The lower shell of a robot's body encloses a stack of boards, 62 mm in radius and 64 mm high, and carries a second shell with sensors and a 0.5 kg payload. Heights are from the deck it stands on, a disc of 124.5 mm radius; bearings are about the body's axis. M3 screws come up through the deck 112 mm out, at 0, 60, 120 degrees and so on. Bolt heads 5.5 mm across and 3 mm high stand on the same bearings at 95 mm. The upper shell sits at 68 mm height. It is twelve-sided, with flats 102.4 mm from the axis outside and 99.3 inside. M3 screws hold it at 95 mm, at 15, 75, 135 degrees and so on, through lugs 10 mm wide that reach in to 90 mm. A toggle with an M6 bush and two 3 mm lamps need a flat face at 270 degrees, at heights of 20.5, 31 and 46 mm. We build 5 a year, for indoor use.

Five a year can't repay a mould, so this is printed in ABS, upright. The main question is how to bring the wall in from 119.2 mm to the narrower upper shell without support material. I slope the underside of the shoulder at 45 degrees, from 49 to 68 mm above the deck, and the brackets under the upper screws slope the same way.

Walls are 3 mm, and twelve flats give the toggle and lamps a true face. The opening on top is 194 mm across flats, enough for a hand to reach the boards.

A spigot 2 mm high centres the upper shell with 0.3 mm of play, and is cut away where the lugs pass. At the foot, six bosses take M3 heat-set inserts. Beside them, low forks with 5.8 mm slots straddle the bolt heads. Each locates the shell sideways only, and the six together centre it before any screw goes in.

The part in CadQuery (millimetres):

```python
"""Lower tier. Its foot stands on the deck at z = 34, so each z here is 34 mm more than the height above the deck."""

from math import cos, radians, sin
import cadquery as cq

LEG_BEARINGS = [-90 + 60 * k for k in range(6)]  # leg 1 stands under the switch
WEDGE_BEARINGS = [b + 30 for b in LEG_BEARINGS]  # between the legs
FACETS = 12
PRINT_PLAY = 0.3
INSERT_L = {2.5: 4, 3: 4, 5: 5.8}
INSERT_D = {2.5: 3.5, 3: 4, 5: 6.4}  # the holes that the heat-set inserts are sold for
DECK_SCREW_R = 95
DECK_Z = 30
DECK_T = 4
TIER_Z, WALL = DECK_Z + DECK_T, 3
LOWER_A, EDGE_Z, SHOULDER_Z = 119.2, 99.5, 102
UPPER_A, UPPER_LEAN = 102.4, 14
TIER_SCREW_R = 112
BOSS_D = 9
BOSS_H = 12
TOE_H, FORK_W = 2.5, 5.5 + PRINT_PLAY  # forks on the lower tier find the deck bolts' heads
HATCH_A, HATCH_SPIGOT, LEAD_IN = 97.2, 2, 0.6
LUG_W, LUG_H = 10, 6  # under the upper tier's screws
HATCH_SCREW_R, HATCH_BEARINGS = 95, [b + 15 for b in WEDGE_BEARINGS]
PANEL_BEARING, SWITCH_Z, BLUE_Z, RED_Z, SWITCH_HOLE, LAMP_HOLE = -90, 54.5, 65, 80, 6.2, 3.1
PANEL_HOLES = [(SWITCH_Z, SWITCH_HOLE), (BLUE_Z, LAMP_HOLE), (RED_Z, LAMP_HOLE)]


def corners(a):
    """The corners of a twelve-sided outline whose flats are a from the centre, with a flat on +x."""
    r = a / cos(radians(180 / FACETS))
    bearings = [radians((2 * k + 1) * 180 / FACETS) for k in range(FACETS)]
    return [(r * cos(b), r * sin(b)) for b in bearings]


def twelve(a, z):
    return cq.Workplane("XY", origin=(0, 0, z)).polyline(corners(a)).close()


def twelve_loft(a, z, top_a, top_z):
    return twelve(a, z).workplane(offset=top_z - z).polyline(corners(top_a)).close().loft()


def turned(shape, bearing):
    return shape.rotate((0, 0, 0), (0, 0, 1), bearing)


inside, seat = LOWER_A - WALL, UPPER_A - WALL / cos(radians(UPPER_LEAN)) - PRINT_PLAY
cone_z, lug_r = SHOULDER_Z - (inside - HATCH_A), HATCH_SCREW_R - LUG_W / 2

tier = (
    twelve(LOWER_A, TIER_Z)
    .extrude(EDGE_Z - TIER_Z)
    .union(twelve_loft(LOWER_A, EDGE_Z, UPPER_A + PRINT_PLAY, SHOULDER_Z))
    .union(twelve(seat, SHOULDER_Z).extrude(HATCH_SPIGOT))  # spigot for the upper tier
    .faces(">Z")
    .edges()
    .chamfer(LEAD_IN)
    .cut(twelve(inside, TIER_Z).extrude(cone_z - TIER_Z))
    .cut(twelve_loft(inside, cone_z, HATCH_A, SHOULDER_Z))  # the shoulder's underside slopes, so it needs no support
    .cut(twelve(HATCH_A, SHOULDER_Z).extrude(HATCH_SPIGOT))
)

tier = tier.cut(
    cq.Workplane("XY", origin=(0, 0, SHOULDER_Z))
    .polarArray(HATCH_SCREW_R, HATCH_BEARINGS[0], 360, 6)
    .rect(2 * LUG_W, LUG_W + 2 * PRINT_PLAY)
    .extrude(HATCH_SPIGOT)
)

corner, drop = LOWER_A + WALL / 2, SHOULDER_Z - LUG_H
lug = (
    cq.Workplane("XZ")
    .polyline(
        [
            (lug_r, SHOULDER_Z),
            (lug_r, drop),
            (corner, drop - corner + lug_r),
            (corner, cone_z),
            (UPPER_A, SHOULDER_Z),
        ]
    )
    .close()
    .extrude(LUG_W / 2, both=True)
)
for b in HATCH_BEARINGS:
    tier = tier.union(turned(lug, b))

boss = (
    cq.Workplane("XY", origin=(0, 0, TIER_Z))
    .moveTo(TIER_SCREW_R, -BOSS_D / 2)
    .lineTo(inside + 1, -BOSS_D / 2)
    .lineTo(inside + 1, BOSS_D / 2)
    .lineTo(TIER_SCREW_R, BOSS_D / 2)
    .threePointArc((TIER_SCREW_R - BOSS_D / 2, 0), (TIER_SCREW_R, -BOSS_D / 2))
    .close()
    .extrude(BOSS_H)
)
for b in WEDGE_BEARINGS:
    tier = tier.union(turned(boss, b))

fork_r, fork_l = DECK_SCREW_R - FORK_W / 2, inside - DECK_SCREW_R + FORK_W
fork = (
    cq.Workplane("XY", origin=(fork_r + fork_l / 2, 0, TIER_Z))
    .rect(fork_l, LUG_W + 1)
    .extrude(TOE_H)
    .cut(cq.Workplane("XY", origin=(fork_r, 0, TIER_Z)).slot2D(3 * FORK_W, FORK_W).extrude(TOE_H))
)
for b in WEDGE_BEARINGS:
    tier = tier.union(turned(fork, b))

tier = tier.cut(
    cq.Workplane("XY", origin=(0, 0, TIER_Z))
    .polarArray(TIER_SCREW_R, WEDGE_BEARINGS[0], 360, 6)
    .circle(INSERT_D[3] / 2)
    .extrude(INSERT_L[3] + 3)
)
tier = tier.cut(
    cq.Workplane("XY", origin=(0, 0, SHOULDER_Z))
    .polarArray(HATCH_SCREW_R, HATCH_BEARINGS[0], 360, 6)
    .circle(INSERT_D[3] / 2)
    .extrude(-LUG_H)
)
for z, d in PANEL_HOLES:
    hole = cq.Workplane("YZ", origin=(LOWER_A, 0, z)).circle(d / 2).extrude(-WALL)
    tier = tier.cut(turned(hole, PANEL_BEARING))

result = tier
```
